A sheet hood on the roof of a strapping machine keeps hands away from the rollers and moving weight beneath it, and both its open ends need closing, which makes 60 pieces a year. The hood is 500 mm wide and 240 high outside, and the roof has M5 fixing points 17 mm beyond each end, 200 mm either side of the middle. At one end a 16 mm strap runs in along the middle, 193 to 197 mm above the roof depending on how full its coil is, and wanders up to 10 mm sideways, since the groove of the first roller is 32 wide. It runs onto that roller 56 mm inside the hood's end.

There is no load to speak of, so 1.5 mm DC01 sheet is enough. It is laser cut and folded once. The upright part closes the hood, and a 30 mm foot bent outward lies on the roof, where its two screws can be reached from outside.

The sheet is 498.5 wide, slightly less than the hood, so its edge stays inside the outline and leaves a corner for the stitch weld. Hood and ends are welded into one cover and powder coated together.

The strap's window is a slot 50 wide and 8 high, from 191 to 199 above the roof. That leaves 7 mm beside the strap, and 1.6 above and below it. The corners are rounded to 3. The same piece closes the other end, where its window stays unused; one drawing is worth that small opening.

The slot is so low because it has to keep fingers out. The strap runs onto its first roller 57 mm behind the sheet's outer face. Behind a roomier opening of 40 by 55, ISO 13857 asks for 850 mm to the danger; behind a slot 8 high it asks for only 20.

CAD program (FreeCAD, mm):

```python
"""Strap hood end."""

import math

import FreeCAD as App
import Part
from FreeCAD import Vector

X = Vector(1, 0, 0)
Y = Vector(0, 1, 0)
Z = Vector(0, 0, 1)
CLEAR = {4: 4.5, 5: 5.5, 6: 6.6, 8: 9, 10: 11, 12: 13.5, 14: 15.5, 16: 17.5, 20: 22}  # ISO 273, medium


def pair(half):
    return (-half, half)


HOOD_HALF, HOOD_H, HOOD_T, HOOD_FOOT = 250, 240, 1.5, 30


def fold_section(foot, top, y, t):
    """Angle of sheet t thick, with a bend of inside radius t."""
    bend = 2 * t
    outer = bend - 2 * t * math.sqrt(0.5)
    inner = bend - t * math.sqrt(0.5)
    edges = [
        Part.LineSegment(Vector(foot, y, 0), Vector(bend, y, 0)).toShape(),
        Part.Arc(Vector(bend, y, 0), Vector(outer, y, outer), Vector(0, y, bend)).toShape(),
        Part.LineSegment(Vector(0, y, bend), Vector(0, y, top)).toShape(),
        Part.LineSegment(Vector(0, y, top), Vector(t, y, top)).toShape(),
        Part.LineSegment(Vector(t, y, top), Vector(t, y, bend)).toShape(),
        Part.Arc(Vector(t, y, bend), Vector(inner, y, inner), Vector(bend, y, t)).toShape(),
        Part.LineSegment(Vector(bend, y, t), Vector(foot, y, t)).toShape(),
        Part.LineSegment(Vector(foot, y, t), Vector(foot, y, 0)).toShape(),
    ]
    return Part.Face(Part.Wire(edges))


half = HOOD_HALF
high = HOOD_H
screws = 200
window = (*pair(25), 191, 199)  # no higher than 8, to keep fingers from the first roller (ISO 13857)

t = HOOD_T
width = 2 * (half - t / 2)
end = fold_section(HOOD_FOOT, high - t / 2, -width / 2, t).extrude(Y * width)

for y in pair(screws):
    end = end.cut(Part.makeCylinder(CLEAR[5] / 2, t, Vector(HOOD_FOOT / 2 + 2, y, 0), Z))

y0, y1, z0, z1 = window
opening = Part.makeBox(t, y1 - y0, z1 - z0, Vector(0, y0, z0))
corners = [e for e in opening.Edges if abs(e.tangentAt(e.FirstParameter).dot(X)) > 0.99]
end = end.cut(opening.makeFillet(3, corners))

result = end
Part.show(result)
```
